- Carries a motor on a folding drone. Sizes in mm from the hinge axis and the underside of the hinge knuckle.
- Body: two cheeks 8.63 apart, a 2 mm pin, and flat stops on both sides of the root, which may be 9.6 wide. It folds back through 108°.
- A spring and a 5.9 mm cam sit in the knuckle from below; the cam's two ears, 1.6 wide and reaching 3.7 from the axis, pass torque to the arm. Its mate, also 5.9 across, is fixed in the lower cheek; it enters the knuckle by 0.8, with lobes 0.6 higher, and is the knuckle's lower bearing. The spring presses with 43 N when the arm is open, and with 54 N while the lobes pass over each other.
- Motor: 19 across, 97.2 out, its top 2.0 up; the foot is 9.2 below that along the shaft, with three M1.6 screws on a 10.8 circle. Open, the arm points 22° ahead of crosswise; the shaft leans 6° forward and 5° outward.
- Thrust 1.9 N, torque 0.03 N·m.
- Three 0.8 mm wires and an antenna with its lead run inside, laid in from above under a separate lid. They leave at the root, toward the body when folded.
- 150,000 a year, outdoors.

Thrust bends the root with 1.9 × 97.2 = 185 N·mm, and every gram counts out here, so I mould the arm in PA6-GF30 as an open trough with 0.9 mm walls. The wires drop in from above. The keel is 1.35 mm thick, since it is the edge farthest from the lid.

The section follows the bending moment: about 10.4 mm deep near the root and 5.2 mm at the motor, while the width falls from 9.6 to 7.4 mm. The wires' way out weakens one side of the root, so the opposite wall and the floor are thickened there.

The knuckle is bored from below for cam and spring, with two slots for the cam's ears, and 1.1 mm of roof takes the spring. The pin hole is drilled after moulding. At the other end a tapered cup, set to the shaft's lean, holds the motor on a 0.9 mm floor. A small bumper stands on the folding side, 66 mm out.

CAD program (CadQuery, mm):

```python
"""Front left arm."""

import math
import cadquery as cq

HINGE = (-46, 31, 37.9)
MOTOR = (-82.8, 121, 39.9)
MOTOR_LEAN, MOTOR_CANT = 6, 5  # forward and outward
KNUCKLE_D = 9.2
KNUCKLE_H = 8.4
ARM_WALL, KEEL_T = 0.9, 1.35
BEAM = [(0, 4.8, 8.4, 6.4, 0), (9, 4.8, 8.4, 6.4, 0), (14.5, 4.8, 8.4, 6.4, -2.2), (22, 4.7, 7.6, 5.2, -5.2), (90, 3.7, -2.4, -4.4, -9.6)]
ROOT_SEAM = (15.6, 0.3, 0.12)
CUP_D, CUP_TOP, CUP_BOTTOM, CUP_TAPER = 19.2, -5.8, -12.3, 9  # heights along the motor's axis
MOTOR_FLOOR, FLOOR_T = -9.2, 0.9  # the cup's floor
BASE_BOLTS = (0, 120, 240)
BOLT_R = 5.4
LEAD_IN = 0.3  # chamfer of bores and shaft ends
CAM_BORE = 6.06
CAM_RISE = 0.6
CAM_RAMP = 18
CAM_PRELOAD = 9
CAM_EAR = (3.7, 1.6)
CAM_PROUD = 0.8
SLIDER_T, SLIDER_H = 0.9, 3.2
CAM_LIFT = CAM_RISE * CAM_PRELOAD / CAM_RAMP + 0.01
PIN_HOLE = 2.05
KNUCKLE_TOP = 1.1
SLIDER_Z = CAM_PROUD + CAM_RISE + CAM_LIFT + SLIDER_T
CHANNEL_FROM, GUARD, GUARD_Z = 5.4, (8.6, 14.2), 2.6  # start of the wires' channel; span and lower edge of a separate strip that closes the outer part of their opening
BUMPER_S = 66
CLEAR = 1.9


def slope(degrees):
    return math.tan(math.radians(degrees))


def outline(at, points, radius=0, inset=0.0):
    """A closed polygon with rounded corners, moved in by inset."""
    corners = [cq.Vector(x, y, 0) for x, y in points]
    radii = radius if isinstance(radius, tuple) else [radius] * len(corners)
    turn = math.copysign(1, sum(a.cross(b).z for a, b in zip(corners, corners[1:] + corners[:1])))
    path = at
    for i, (corner, r) in enumerate(zip(corners, radii)):
        a = (corner - corners[i - 1]).normalized()
        b = (corners[(i + 1) % len(corners)] - corner).normalized()
        bend = math.atan2(a.cross(b).z, a.dot(b))
        inward = cq.Vector(-a.y - b.y, a.x + b.x, 0).normalized() * turn
        way = math.copysign(1, bend * turn)
        corner = corner + inward * (inset / math.cos(bend / 2))
        r = r and max(r - inset * way, 0.2)
        run = r * abs(math.tan(bend / 2))
        first = corner - a * run
        path = path.lineTo(first.x, first.y) if i else path.moveTo(first.x, first.y)
        if run > 1e-6:
            middle = corner + inward * (way * r * (1 / math.cos(bend / 2) - 1))
            last = corner + b * run
            path = path.threePointArc((middle.x, middle.y), (last.x, last.y))
    return path.close().val()


def prism(points, start, end, draft, radius=0, inset=0.0):
    """An outline run along z; it narrows toward its end."""
    return cq.Workplane(obj=cq.Solid.makeLoft([
        outline(cq.Workplane("XY", origin=(0, 0, start)), points, radius, inset),
        outline(cq.Workplane("XY", origin=(0, 0, end)), points, radius, inset + abs(end - start) * slope(draft)),
    ], True))


def centred(length, width, a=0.0, b=0.0):
    return [(a - length / 2, b - width / 2), (a + length / 2, b - width / 2),
            (a + length / 2, b + width / 2), (a - length / 2, b + width / 2)]


def peg(d, start, end, draft=0.0):
    """A round boss or hole along z; with draft it narrows toward its end."""
    length = abs(end - start)
    base, way = cq.Vector(0, 0, start), cq.Vector(0, 0, math.copysign(1, end - start))
    if draft:
        return cq.Solid.makeCone(d / 2, d / 2 - length * slope(draft), length, base, way)
    return cq.Solid.makeCylinder(d / 2, length, base, way)


def seat_place():
    """Origin in the middle of the motor ring's top, z along the shaft, as seen from under the knuckle with x along the arm."""
    heading = math.atan2(MOTOR[1] - HINGE[1], MOTOR[0] - HINGE[0])
    knuckle = cq.Location(HINGE) * cq.Location((0, 0, 0), (0, 0, 1), math.degrees(heading))
    shaft = cq.Vector(-slope(MOTOR_LEAN), slope(MOTOR_CANT), 1).normalized()
    along = cq.Vector(math.cos(heading), math.sin(heading), 0)
    return knuckle.inverse * cq.Location(cq.Plane(MOTOR, along - shaft * along.dot(shaft), shaft))


def trough(inset=0.0, rise=0.0):
    """The lower part of a beam, up to its seam; its keel is thicker than its sides."""
    keel = inset * (KEEL_T / ARM_WALL - 1)
    return cq.Workplane(obj=cq.Solid.makeLoft([
        outline(cq.Workplane("YZ", origin=(s, 0, 0)),
                [(half, seam + rise + inset), (-half, seam + rise + inset), (0.5 - half, low + 2.6),
                 (2.4 - half - keel / 2, low + keel), (half - 2.4 + keel / 2, low + keel), (half - 0.5, low + 2.6)],
                (0, 0, 2, 1.5, 1.5, 2), inset)
        for s, half, _, seam, low in BEAM
    ], True))


def ridge(sink=0.0):
    """The upper part of a beam, down to its seam."""
    return cq.Workplane(obj=cq.Solid.makeLoft([
        outline(cq.Workplane("YZ", origin=(s, 0, 0)),
                [(half, seam - sink), (half - 0.1, seam + 0.7), (half - 2, top),
                 (2 - half, top), (0.1 - half, seam + 0.7), (-half, seam - sink)],
                (0, 1, 2, 2, 1, 0))
        for s, half, top, seam, _ in BEAM
    ], True))


def root_web():
    """Opposite the wires' opening the root's wall and floor are thick, since its cover carries nothing there."""
    wall = prism([(4, 1.0), (15, 1.0), (23, 4.1), (23, 6), (4, 6)], -6, seam + 2, 0.6)
    floor = (
        cq.Workplane("XZ")
        .polyline([(4, -6), (4, 2.2), (9.5, 2.2), (19, -4.2), (19, -6)])
        .close()
        .extrude(6, both=True)
    )
    return [shape.intersect(trough(ARM_WALL / 2, -0.05)) for shape in (wall, floor)]


def ridge_side():
    """All that lies over a beam's seam."""
    line = [(s, seam) for s, _, _, seam, _ in BEAM]
    return (
        cq.Workplane("XZ")
        .polyline([(-30, line[0][1]), *line[2:], (130, line[-1][1]), (130, 120), (-30, 120)])
        .close()
        .extrude(40, both=True)
    )


seat, seam = seat_place(), BEAM[0][3]

root = ridge(0.3).intersect(
    cq.Workplane("XY", origin=(-1, -6, seam - 0.01)).box(CHANNEL_FROM + 1, 12, 6, centered=False)
)
knuckle = (
    cq.Workplane("XZ")
    .polyline([(0, 0), (KNUCKLE_D / 2 - 0.1, 0), (KNUCKLE_D / 2, seam), (KNUCKLE_D / 2 - 0.05, KNUCKLE_H), (0, KNUCKLE_H)])
    .close()
    .revolve(360, (0, 0, 0), (0, 1, 0))
)
bumper = prism(centred(5, 3.6, BUMPER_S, -4.5), 1, -5.2, 3, 1.2).cut(ridge_side())
arm = (
    trough()
    .union(root)
    .union(peg(CUP_D, CUP_TOP, CUP_BOTTOM, CUP_TAPER).moved(seat))
    .union(knuckle)
    .union(bumper)
)

channel_end = (seat * cq.Location((-CUP_D / 2, 0, CUP_TOP))).toTuple()[0][0]
channel = trough(ARM_WALL, 1).intersect(
    cq.Workplane("XZ")
    .polyline([(CHANNEL_FROM, -20), (channel_end - 0.4, -20), (channel_end + 0.2, 20), (CHANNEL_FROM, 20)])
    .close()
    .extrude(9, both=True)
)
arm = arm.cut(channel)
for web in root_web():
    arm = arm.union(web)

s, width, deep = ROOT_SEAM
arm = arm.cut(cq.Workplane("XY", origin=(s, 0, 0)).box(width, 12, 18).cut(trough(deep, 1)))

bolts = (
    cq.Workplane("XY", origin=(0, 0, MOTOR_FLOOR - 2))
    .polarArray(BOLT_R, 0, 360, len(BASE_BOLTS))
    .circle(CLEAR / 2)
    .extrude(3)
)
arm = (
    arm
    .cut(peg(CUP_D - 2 * ARM_WALL + 8 * slope(CUP_TAPER), CUP_TOP + 4, MOTOR_FLOOR, CUP_TAPER).moved(seat))
    .cut(peg(15.6, CUP_BOTTOM - 1, MOTOR_FLOOR - FLOOR_T, CUP_TAPER).moved(seat))
    .cut(peg(7.2, MOTOR_FLOOR - 2, MOTOR_FLOOR + 1).moved(seat))
    .cut(bolts.val().moved(seat))
)

way = (seat * cq.Location((-8.6, 0, MOTOR_FLOOR + 0.9))).toTuple()[0]
guard_notch = prism([(3.4, -2.9), (GUARD[1], -2.9), (GUARD[1], -7), (3.4, -7)], 10, GUARD_Z, 0.6, 0, -0.07)
cam_ears = prism(centred(2 * CAM_EAR[0], CAM_EAR[1]), -0.1, SLIDER_Z + SLIDER_H, 0.5, 0.3, -0.11)
arm = (
    arm
    .cut(prism(centred(5, 3.5, way[0], way[1] / 2), 12, way[2], 0.8, 0, -0.2))
    .cut(guard_notch)
    .cut(peg(CAM_BORE + 0.03, -0.1, KNUCKLE_H - KNUCKLE_TOP, 0.5))
    .cut(cam_ears)
    .cut(peg(PIN_HOLE, 0, 10))
    .cut(peg(CAM_BORE + 2 * LEAD_IN, 0, 1.5 * LEAD_IN, 45))
)

result = arm.mirror("XZ")
```
